Rain, dust and wash-off from a tyre must stay out of a printed hood that covers a motor driver on a flat, painted aluminium shelf. Centred on the hood, its rim runs from a 103 x 73 mm opening with 3.5 mm corners to an outer edge of 115 x 85 mm with 9.5 mm corners, and its four screw feet, 9 mm across at 36 mm and 48 mm from the centre lines, hold the rim 2 mm off the shelf. The seal goes between them, must survive the hood being opened for service, and is needed eight times a year.

The screw feet fix the gap at 2 mm, so the seal's thickness sets its squeeze. A 3 mm sheet is pressed by a third. That takes up the grain of a printed rim and slight waves in the shelf, yet needs little force from four small screws.

Closed-cell EPDM foam suits this: it doesn't soak up water, stands sun and weather, and springs back when the hood is opened.

The ring follows the rim exactly, 6 mm wide all round. Its outer edge passes 1 mm inside the screw feet, so it needs no screw holes, and water that creeps down a screw stays outside the seal. It is one closed piece without a joint, cut flat from sheet.

CAD program (CadQuery, mm):

```python
"""Hood gasket."""

import cadquery as cq

DRIVER_L = 100
DRIVER_W = 70
GASKET_T = 3


def slab(w, h, r, t):
    return cq.Workplane("XY").rect(w, h).extrude(t).edges("|Z").fillet(r)


gasket = slab(DRIVER_L + 15, DRIVER_W + 15, 9.5, GASKET_T).cut(
    slab(DRIVER_L + 3, DRIVER_W + 3, 3.5, GASKET_T)
)

result = gasket
```
